We need 800 a year of the body of a robot's servo motor, which holds the stator, joins the two end pieces and carries off heat. With the front face as 0, the stator's stack is 110.18 mm across and runs from 16 to 61 mm, with a groove 5 mm wide and 3.5 mm deep along it to set its angle. Its windings stand 10 mm out at each end, up to 100 mm across. The front end piece has a 110 h6 spigot, the rear one a 106 mm spigot ending the body at 106 mm, each 3 mm long and each held by four M5 at (±56, ±32). Four M8 mounting screws with 16 mm washers sit on a 145 mm circle at 45 degrees and are reached along the outside. Peak torque is 16 N m, the body reaches 90 C, and both joints must be watertight. Room outside is 140 mm square.

The outside is the same along its whole length, so I saw it from a 6063 extrusion 128 mm square and machine only the bores, the ends and one pin hole. The corners are fluted to let the M8 screws and a key pass. The washers clear the flutes by 3 mm, and the wall there is still 6.5 mm.

The stator is shrunk into a 110 H7 bore, an interference of 0.18 mm. Heated to 180 C the bore opens by about 0.4 mm and the stack drops in, down to a step where the bore narrows to 106 mm. At 90 C aluminium outgrows steel by about 0.09 mm, which leaves half the grip. A 4 mm pin through the wall, 31 mm from the front, enters the stack's groove with 0.5 mm of play on each side, so the angle holds within about half a degree either way, whatever the heat does.

Each end face has an O-ring groove just outside the bore and inside the circle of M5 threads, so water that follows a screw stays outside.

The part in FreeCAD (millimetres):

```python
"""Motor frame. Its front face lies at z = 141, its rear face at z = 247."""

import math
import FreeCAD as App
import Part
from FreeCAD import Vector

GROOVE_W = 2.8
GROOVE_DEPTH = 1.5
MOTOR_W = 128
FRAME_FROM = 141
FRAME_TO = 247
FLAT = 38
FLUTE = 49
FRAME_SCREWS = [(x * 56, y * 32) for x, y in ((1, 1), (-1, 1), (-1, -1), (1, -1))]
FRAME_BORE = 106
STATOR_D = 110
STACK_TO = 202
STATOR_PIN = (4, 12)
STATOR_PIN_Z = 172
STATOR_PIN_HOLE = 3.98
FRAME_RING_D = 113
M5_TAP = 12
M5_DRILL = 15
LEAD = 0.5
TAP_DRILL = {4: 3.3, 5: 4.2, 6: 5, 8: 6.8, 12: 10.2, 14: 12}


def outline(points, z):
    """A face at height z through rounded corners (x, y, radius)."""
    corners = [Vector(x, y, z) for x, y, _ in points]
    arcs = []
    for i, p in enumerate(corners):
        r = points[i][2]
        u = (corners[i - 1] - p).normalize()
        v = (corners[(i + 1) % len(corners)] - p).normalize()
        half = u.getAngle(v) / 2
        setback = r / math.tan(half)
        middle = p + (u + v).normalize() * (r / math.sin(half) - r)
        arcs.append((p + u * setback, middle, p + v * setback))
    edges = []
    for arc, following in zip(arcs, arcs[1:] + arcs[:1]):
        edges.append(Part.Arc(*arc).toShape())
        edges.append(Part.LineSegment(arc[2], following[0]).toShape())
    return Part.Face(Part.Wire(edges))


def tapped(m, tap_depth, depth):
    """A drilled hole with its point, down from z = 0; a thread is plain, at its major diameter."""
    r = TAP_DRILL[m] / 2
    down = Vector(0, 0, -1)
    thread = Part.makeCylinder(m / 2, tap_depth, Vector(0, 0, 0), down)
    drill = Part.makeCylinder(r, depth, Vector(0, 0, 0), down)
    tip = Part.makeCone(r, 0, r * math.tan(math.radians(20)), Vector(0, 0, -depth), down)
    return thread.multiFuse([drill, tip]).removeSplitter()


def ring(bore, d, low, high):
    """A plain ring."""
    outer = Part.makeCylinder(d / 2, high - low, Vector(0, 0, low))
    return outer.cut(Part.makeCylinder(bore / 2, high - low, Vector(0, 0, low)))


def symmetric(right):
    """An outline from its right half, which runs upward."""
    return right + [(-x, *rest) for x, *rest in right[::-1]]


HALF_W = MOTOR_W / 2
FRAME_CORNER = [(HALF_W, FLAT, 3), (FLUTE, FLAT, 4), (FLAT, FLUTE, 4), (FLAT, HALF_W, 3)]


def motor_section(corner):
    return symmetric([(x, -y, r) for x, y, r in corner[::-1]] + corner)


frame = outline(motor_section(FRAME_CORNER), FRAME_FROM).extrude(Vector(0, 0, FRAME_TO - FRAME_FROM))

# Stator seat and bore, each with a lead-in
frame = frame.cut(Part.makeCylinder(STATOR_D / 2, STACK_TO - FRAME_FROM, Vector(0, 0, FRAME_FROM)))
frame = frame.cut(Part.makeCylinder(FRAME_BORE / 2, FRAME_TO - FRAME_FROM, Vector(0, 0, FRAME_FROM)))
frame = frame.cut(Part.makeCone(STATOR_D / 2 + LEAD, STATOR_D / 2, LEAD, Vector(0, 0, FRAME_FROM)))
frame = frame.cut(Part.makeCone(FRAME_BORE / 2, FRAME_BORE / 2 + LEAD, LEAD, Vector(0, 0, FRAME_TO - LEAD)))

# Screw holes in both faces
rear_hole = tapped(5, M5_TAP, M5_DRILL)
front_hole = rear_hole.rotated(Vector(0, 0, 0), Vector(1, 0, 0), 180)
for x, y in FRAME_SCREWS:
    frame = frame.cut(front_hole.translated(Vector(x, y, FRAME_FROM)))
    frame = frame.cut(rear_hole.translated(Vector(x, y, FRAME_TO)))

# Ring grooves
for z in (FRAME_FROM, FRAME_TO - GROOVE_DEPTH):
    frame = frame.cut(ring(FRAME_RING_D, FRAME_RING_D + 2 * GROOVE_W, z, z + GROOVE_DEPTH))

# Stator pin hole
frame = frame.cut(Part.makeCylinder(STATOR_PIN_HOLE / 2, STATOR_PIN[1], Vector(HALF_W, 0, STATOR_PIN_Z), Vector(-1, 0, 0)))

result = frame.removeSplitter()
Part.show(result)
```
